A knob with a pinion shifts the cross arm of a welding carriage, and this rack lets it grip the arm. The arm is a hexagon bar, 22 mm across flats, and the rack lies on one flat. M3 screws come through the bar from the far side at 0, 37, 74, 111 and 148 mm, counted from the arm's front hole, and stand 3.3 mm out of the flat. The bar's ends lie at -6 and 171 mm. The pinion has 12 teeth of module 1 with a profile shift of 0.4, its axis 11.4 mm above the flat, and it rolls between 36 and 145 mm. On the arm, the rack slides through a slot 9 mm wide. A hand on the knob gives up to 130 N at the teeth. 300 a year, in workshop dust.

The pinion's axis is 11.4 mm above the flat. Less its pitch radius of 6 mm and its shift of 0.4, the rack's pitch line lies 5 mm up. Tooth tips 1 mm higher make the rack 6 mm tall. It is 8 mm wide, which leaves 0.5 mm on each side in the slot.

It is bright flat bar of C45, tapped in a jig and then milled with a rack cutter. It is 169.6 mm long, 54 pitches, so it reaches past all five screws and well beyond both ends of the pinion's path.

The screws' spacing isn't a multiple of the pitch, so some threads come out in a tooth gap. Under the gaps 3.75 mm of steel remains. The screws go in by 3.3 mm, so their tips stay below the teeth wherever they fall. Zinc plating with a yellow, brass-coloured passivation protects it from rust.

The model, in build123d:

```python
"""Arm rack. x runs toward the arm's front, whose front hole is at x = 105; z = 0 is the pitch line, 5 mm above the arm's flat."""

from collections import namedtuple
from math import pi, radians, tan
from build123d import *

Z = Vector(0, 0, 1)
PRESSURE_ANGLE, BACKLASH = 20, 0.05
EDGE = 0.4  # lead-in on shaft ends and bores
ARM_RACK_W, ARM_RACK_H, ARM_RACK_TEETH = 8, 6, (-26, 28)  # module 1, counted from the pinion
ARM_PINION_X = 20
ARM_RACK_SCREWS = [105 - 37 * k for k in range(5)]
PITCH = {3: 0.5, 4: 0.7, 5: 0.8, 6: 1, 8: 1.25, 10: 1.5, 12: 1.5, 16: 1, 18: 1.5}
DRILL_POINT = 140
Cut = namedtuple("Cut", "kind d depth")
Boring = namedtuple("Boring", "at along cuts through point")


def hole(at, along, *cuts, through=False, point=DRILL_POINT):
    return Boring(Vector(at), along, [Cut(*cut) for cut in cuts], through, point)


def tapped(m, at, along, length, through=False):
    """A thread for a screw that goes in by length, or through a wall that thick."""
    more = 0 if through else 1.6 * PITCH[m]
    return hole(at, along, ("drill", m - PITCH[m], length + 2 * more), ("tap", m, length + more), through=through)


def hole_tools(boring):
    """The room that each tool leaves in a hole."""
    plane = Plane(boring.at, z_dir=boring.along)
    widest = max(boring.cuts, key=lambda cut: cut.d * (cut.kind != "groove"))
    for kind, d, depth in boring.cuts:
        if kind == "sink":
            yield Solid.make_cone(d / 2, 0.5, d / 2 - 0.5, plane)
        elif kind == "groove":
            yield Solid.make_cylinder(d / 2, clip_width(d) + 0.1, plane.offset(depth - clip_width(d) - 0.1))
        else:
            yield Solid.make_cylinder(d / 2, depth, plane)
        if kind == "drill" and not boring.through:
            yield Solid.make_cone(d / 2, 0, d / 2 / tan(radians(boring.point / 2)), plane.offset(depth))
    if widest.kind in ("ream", "bore") and widest.d >= 6:
        yield Solid.make_cone(widest.d / 2 + EDGE, widest.d / 2, EDGE, plane)


def drill(borings):
    for boring in borings:
        first, *rest = hole_tools(boring)
        add(first.fuse(*rest) if rest else first, mode=Mode.SUBTRACT)


def clip_width(d):
    return 1.2 if d > 23.5 else 1


ARM_RACK_HOLES = [tapped(3, (x, 0, 1 - ARM_RACK_H), Z, ARM_RACK_H, through=True) for x in ARM_RACK_SCREWS]


def outline(points):
    return Face(Wire.make_polygon([Vector(*p) for p in points]))


def gap_half_width(m, height):
    """Half the gap between two teeth of a rack or worm, at a height above the pitch line."""
    return (pi * m / 2 + BACKLASH) / 2 + height * tan(radians(PRESSURE_ANGLE))


def rack_line(m, first, last, height):
    """Side view of a rack from gap number first to gap number last, with its pitch line on 0."""
    root, tip, points = gap_half_width(m, -1.25 * m), gap_half_width(m, m), [(first * pi * m, -1.25 * m)]
    for k in range(first, last):
        a, b = k * pi * m, (k + 1) * pi * m
        points += [(a + root, -1.25 * m), (a + tip, m), (b - tip, m), (b - root, -1.25 * m)]
    return [*points, (last * pi * m, -1.25 * m), (last * pi * m, m - height), (first * pi * m, m - height)]


with BuildPart() as rack:
    extrude(Plane.XZ * outline([(x + ARM_PINION_X, z) for x, z in rack_line(1, *ARM_RACK_TEETH, ARM_RACK_H)]), ARM_RACK_W / 2, both=True)
    drill(ARM_RACK_HOLES)

result = rack.part
```
